Across the top of a rover's body, this member holds the upper bearing of an upright 8 mm shaft, on which a levelling bar swings. The bearing is a flange unit that stands on the member's top face, with two M4 screws 18.5 mm to each side of the shaft. The member hangs under the level legs of the two side rails by one M4 screw at each end, 72 mm from the shaft; the rails' inner faces are 162 mm apart. A second bearing far below keeps the shaft upright, so the load here is a fore-and-aft push of up to 200 N, with a lift of 65 N. Fifty a year, used dry.

All five holes lie on one line in one level face, and the push acts in the plane of that face. An aluminium angle, 25 x 25 x 1.5 mm, suits this: the level leg takes the push and the other leg, turned down, stiffens it.

Each bearing screw passes 100 N at 53.5 mm from the end screw, which makes 5.4 N m. An angle's main axes lie aslant to its legs, so the push also bows it up or down. At the weakest section, through the shaft's hole, the modulus is then about 165 mm³, so the stress is 32 MPa. The lift bends the piece with 1.7 N m, a third as much, and brings the peak to 35 MPa; 6063-T6 yields at about 170 MPa.

That hole is 10 mm, 1 mm clear of the shaft all round, so only the bearing touches it. The screw holes are 4.5 mm and leave room to line up the bearing. At 162 mm the piece would have no play between the rails, and a cut that runs over would keep it out. So it is sawn to 161.5 mm, give or take 0.3 mm, which leaves at least 0.2 mm of play, and is drilled in a jig.

The model, in build123d:

```python
"""Cross member, drawn upside down: z = 0 is its top face, and the leg that is turned down in the rover (the web) points to +Z.
X runs across the rover, and the shaft's hole is at x = 0, y = 12.5. The sizes and the table of holes serve the frame's other angles too."""

from build123d import *

ROCKER_X = -44.5
BODY_L, BODY_W, BODY_H = 252, 168, 100
ANGLE_LEG, ANGLE_T = 25, 1.5
CORNER_IN = 12  # frame screws, from the outer edges
UPRIGHT_STEP, UPRIGHT_DROP = 14.5, 4
FLOOR_SCREW_X = 111.5
FLOOR_SCREW_Y = 23
M3_CLEAR = 3.4
M4_CLEAR = 4.5
TAPPING_CLEAR = 2.4
CLINCH_HOLE = 4.2  # for clinch nuts in the frame's other angles; this member has none
SHAFT_HOLE = 10
MEMBER_PLAY = 0.5  # between the side rails, so that a cut that runs over still goes in
KFL_HOLES = 37
DIFF_X = 43
ANCHOR_X = 112
ANCHOR_Y = 48.5
FRONT_SCREW_Y = 30.5
LEG_SOCKET_Y = 67
HOLDER_SCREWS = (3.5, 14.5)
FUSE_X = -117
FUSE_Y = -40
FUSE_TAB = 11.5
Y = Vector(0, 1, 0)
Z = Vector(0, 0, 1)
UP = (Align.CENTER, Align.CENTER, Align.MIN)
SIDES = {"right": -1, "left": 1}
RAIL_X, RAIL_Y, RAIL_Z = BODY_L / 2 - ANGLE_T, BODY_W / 2 - ANGLE_T, BODY_H / 2 - ANGLE_T
SCREW_X, SCREW_Y, SCREW_Z = BODY_L / 2 - CORNER_IN, BODY_W / 2 - CORNER_IN, BODY_H / 2 - CORNER_IN
UPRIGHT_Y = RAIL_Y - ANGLE_T
FUSE_SCREW = (FUSE_X + FUSE_TAB, FUSE_Y)


def at(point, z_dir=Z, x_dir=None):
    return Plane(origin=point, z_dir=z_dir, x_dir=x_dir).location


def outline(points, plane=Plane.XZ):
    with BuildSketch(plane) as sketch:
        with BuildLine():
            Polyline(*points, close=True)
        make_face()
    return sketch.sketch


def boss(start, way, d, length, mode=Mode.ADD):
    with Locations(at(start, way)):
        Cylinder(d / 2, length, align=UP, mode=mode)


def drill(start, way, d, depth):
    boss(start, way, d, depth, Mode.SUBTRACT)


def angle_holes(piece):
    """Length, and holes as (x, distance from the corner, diameter, leg)."""
    if piece == "post":
        return BODY_H, [(e * SCREW_Z, CORNER_IN, M3_CLEAR, leg) for e in (-1, 1) for leg in ("web", "flange")]
    if piece == "cross member":
        across = [(e * y, d) for e in (-1, 1) for y, d in ((SCREW_Y, M4_CLEAR), (KFL_HOLES / 2, M4_CLEAR))]
        return 2 * UPRIGHT_Y - MEMBER_PLAY, [(y, ANGLE_LEG / 2, d, "flange") for y, d in across + [(0, SHAFT_HOLE)]]
    level, side = piece.split()
    if side in SIDES:
        turn = SIDES[side] * (1 if level == "top" else -1)
        holes = [(e * SCREW_X, CORNER_IN, CLINCH_HOLE, "web") for e in (-1, 1)]
        holes += [(e * SCREW_X, RAIL_Y - SCREW_Y, M3_CLEAR, "flange") for e in (-1, 1)]
        holes += [(turn * ROCKER_X, CORNER_IN, M3_CLEAR, "web")]
        holes += [(turn * (ROCKER_X - SIDES[side] * UPRIGHT_STEP), CORNER_IN + UPRIGHT_DROP, M3_CLEAR, "web")]
        holes += [(turn * x, RAIL_Y - LEG_SOCKET_Y, TAPPING_CLEAR, "flange") for x in HOLDER_SCREWS] * (level == "bottom")
        return 2 * RAIL_X, holes + [(turn * DIFF_X, RAIL_Y - SCREW_Y, M4_CLEAR, "flange")] * (level == "top")
    pairs = [(SCREW_Y, RAIL_Z - SCREW_Z, "web"), (SCREW_Y, RAIL_X - SCREW_X, "flange")]
    pairs += [(FRONT_SCREW_Y, RAIL_Z - SCREW_Z, "web")] * (side == "front")
    pairs += [(FLOOR_SCREW_Y, RAIL_X - FLOOR_SCREW_X, "flange")] * (level == "bottom")
    holes = [(e * x, far, CLINCH_HOLE, leg) for x, far, leg in pairs for e in (-1, 1)]
    holes += [(e * ANCHOR_Y, RAIL_X - ANCHOR_X, M3_CLEAR, "flange") for e in (-1, 1)] * (piece == "top front")
    holes += [(-FUSE_Y, RAIL_X + FUSE_SCREW[0], M3_CLEAR, "flange")] * (piece == "bottom rear")
    return 2 * UPRIGHT_Y, holes


piece = "cross member"

length, holes = angle_holes(piece)
section = [(0, 0), (ANGLE_LEG, 0), (ANGLE_LEG, ANGLE_T), (ANGLE_T, ANGLE_T), (ANGLE_T, ANGLE_LEG), (0, ANGLE_LEG)]
with BuildPart() as angle:
    extrude(outline(section, Plane.YZ), length / 2, both=True)
    for x, far, d, leg in holes:
        drill((x, 0, far), Y, d, ANGLE_T) if leg == "web" else drill((x, far, 0), Z, d, ANGLE_T)

result = angle.part
```
